- Lower shell of a hand-held clicker: a thumb button bends a steel leaf until it snaps.
- Datum: x from the grip's end, z from the underside, in mm.
- Upper shell: meets at z 8; 124 long, 17 wide at the grip, 39 at the head. Its screw bosses (2.6 × 8 screws) end at z 6, at x 10 and 92.
- Button: pivot 2.6 across and 16 long at x 76, z 14.6, shared with the upper shell. Between the bearings the button is 11 wide, and toward the grip it reaches x 44.5. It swings down 8°; its lower edge is at z 13.2 when released.
- Return spring: 5 outside, 4.1 inside, upright at x 52.6, from z 4 to 19.
- Leaf: from x 55.6 to 85.2, 11 wide, 0.1 thick, curved across to radius 19, its underside at z 10. It is screwed down at x 82.2, pressed at x 56.4 with 3 N, and must buckle at x 78.5.
- Drops from 0.9 m. Yearly: 100,000.

The click depends on how the leaf is held. Two cross ribs and a screw boss are cut to the leaf's own 19 mm curve, so the screw doesn't flatten it. The front rib ends near x 78.5, and there the leaf buckles.

A rib at x 46.9 stops the button after 8°. Its top, 9.1 mm up, slopes by the same 8°, so the button lands flat on it and the leaf isn't bent further.

The other working parts drop in from above: the pivot into two half bearings, the spring over a 3 mm post onto crossed ribs. The upper shell then closes over them.

ABS, injection moulded with 2 mm walls, takes the drops, and every feature draws straight up or down. Two cups sink the screw heads 4 mm into the underside and meet the upper bosses at z 6. A tongue 0.9 mm thick and 1.5 mm high lines up the seam.

The model, in CadQuery:

```python
"""Clicker bottom."""

import math
import cadquery as cq

WALL = 2
DRAFT = 1
FINE_DRAFT = 0.5  # ribs, bosses and bores
RIB = 1.2
LIP = 0.9
LIP_H = 1.5
PILOT_D, CLEAR_D, BOSS_D = 2.05, 2.8, 5.2
WELL_D, TUBE_D = 5.4, 8.2  # the well for a screw's head, and its wall
CLICKER_PLAN = (0, 8.3), (68, 9.5), (80, 18.4), (101, 19.5), (124, 18)
CLICKER_CORNERS = 3, 14, 10, 30, 3
CLICKER_SEAM = 8
CLICKER_SCREWS, CLICKER_MEET = (10, 92), 6
BUTTON_SLOT_W = 11.4
BUTTON_LO = 13.2
PIVOT, PIVOT_D, PIVOT_L, BUTTON_SWING = (76, 14.6), 2.6, 16, 8
CATCH_X = 44.5
SPRING_X = 52.6
SPRING_D = 5
SPRING_SEAT = 4
LEAF_X = 82.2
LEAF_Z = 10
LEAF_L = 29.6
LEAF_W = 11
LEAF_TAIL = 3
LEAF_R = 19
LEAF_EDGE = 78.5


def tan(degrees):
    return math.tan(math.radians(degrees))


def block(w, h, z0, z1, at=(0, 0), draft=DRAFT):
    """A drafted pad or rib: w x h at z0, narrowing toward z1."""
    return cq.Workplane("XY", origin=(*at, z0)).rect(w, h).extrude(z1 - z0, taper=draft)


def post(d, z0, z1, at=(0, 0), draft=FINE_DRAFT):
    """A drafted boss or well: d across at its tip z1, growing toward its root z0."""
    length = abs(z1 - z0)
    return cq.Solid.makeCone(
        d / 2 + length * tan(draft), d / 2, length, cq.Vector(*at, z0), cq.Vector(0, 0, z1 - z0)
    )


def pilot(z0, z1, at=(0, 0)):
    """The cored hole for a tapping screw that enters at z0."""
    return post(PILOT_D - 2 * abs(z1 - z0) * tan(FINE_DRAFT), z0, z1, at)


def clicker_plan(inset=0):
    points = [(x, -y, 0) for x, y in CLICKER_PLAN] + [(x, y, 0) for x, y in CLICKER_PLAN[::-1]]
    plan = cq.Face.makeFromWires(cq.Wire.makePolygon([cq.Vector(*p) for p in points], close=True))
    for (x, y), r in zip(CLICKER_PLAN, CLICKER_CORNERS):
        corners = [v for v in plan.Vertices() if math.dist((v.X, abs(v.Y)), (x, y)) < 0.01]
        plan = plan.fillet2D(r, corners)
    outline = plan.outerWire()
    return outline.offset2D(-inset)[0] if inset else outline


def clicker_bottom_form(inset=0):
    form = (
        cq.Workplane("XY")
        .add(clicker_plan(inset))
        .toPending()
        .extrude(CLICKER_SEAM - inset, taper=1.5)
    )
    if not inset:
        form = form.edges(">Z").fillet(2)
    return form.rotate((0, 0, 0), (1, 0, 0), 180).translate((0, 0, CLICKER_SEAM))


def clicker_band(outer, inner, high):
    return (
        cq.Workplane("XY")
        .add(clicker_plan(outer))
        .add(clicker_plan(inner))
        .toPending()
        .extrude(high)
        .translate((0, 0, CLICKER_SEAM))
    )


def saddles(z0):
    """Half bearings for the button's pivot, from z0 to its axis"""
    bore = (
        cq.Workplane("XZ", origin=(PIVOT[0], 0, PIVOT[1]))
        .circle(PIVOT_D / 2 + 0.1)
        .extrude(PIVOT_L / 2 + 1, both=True)
    )
    return [
        block(6, 1.7, z0, PIVOT[1], (PIVOT[0], s * (BUTTON_SLOT_W / 2 + 0.95)), draft=FINE_DRAFT).cut(bore)
        for s in (-1, 1)
    ]


def leaf_trough():
    """The cylinder on which the leaf's underside lies"""
    return (
        cq.Workplane("YZ", origin=(LEAF_X + LEAF_TAIL + 1, 0, LEAF_Z + LEAF_R))
        .circle(LEAF_R)
        .extrude(-(LEAF_L + 2))
    )


swing = math.radians(BUTTON_SWING)
stop_x = CATCH_X + 2.4
stop = PIVOT[1] - (PIVOT[1] - BUTTON_LO) / math.cos(swing) - (PIVOT[0] - stop_x) * math.tan(swing)

shell = (
    clicker_bottom_form()
    .cut(clicker_bottom_form(WALL))
    .union(clicker_band(WALL - LIP, WALL, LIP_H))
)

# screw cups, pivot saddles, spring post, stop and the leaf's seat
for x in CLICKER_SCREWS:
    shell = shell.union(post(TUBE_D, WALL, CLICKER_MEET, (x, 0)))
    shell = shell.cut(post(WELL_D, 0, CLICKER_MEET - WALL, (x, 0)))
shell = shell.cut(
    cq.Workplane("XY")
    .pushPoints([(x, 0) for x in CLICKER_SCREWS])
    .circle(CLEAR_D / 2)
    .extrude(CLICKER_MEET)
)

for saddle in saddles(WALL):
    shell = shell.union(saddle)

for w, h in ((SPRING_D + 1, RIB), (RIB, SPRING_D + 1)):
    shell = shell.union(block(w, h, WALL, SPRING_SEAT, (SPRING_X, 0)))
shell = shell.union(post(3, WALL, SPRING_SEAT + 6, (SPRING_X, 0)))

above_stop = (
    cq.Workplane(cq.Plane(origin=(stop_x, 0, stop), xDir=(0, 1, 0), normal=(-math.tan(swing), 0, 1)))
    .rect(10, 10)
    .extrude(3)
)
shell = shell.union(
    block(RIB + 0.2, 7, WALL, stop + 1, (stop_x, 0), draft=FINE_DRAFT).cut(above_stop)
)

seat = cq.Workplane(obj=post(BOSS_D + 0.4, WALL, LEAF_Z + 0.8, (LEAF_X, 0)))
for x in (LEAF_EDGE + 0.6, LEAF_X + LEAF_TAIL - 0.4):
    seat = seat.union(block(RIB + 0.2, LEAF_W + 1.4, WALL, LEAF_Z + 0.8, (x, 0), draft=FINE_DRAFT))
shell = shell.union(seat.cut(leaf_trough()))
shell = shell.cut(pilot(LEAF_Z + 0.2, WALL - 0.6, (LEAF_X, 0)))

result = shell
```
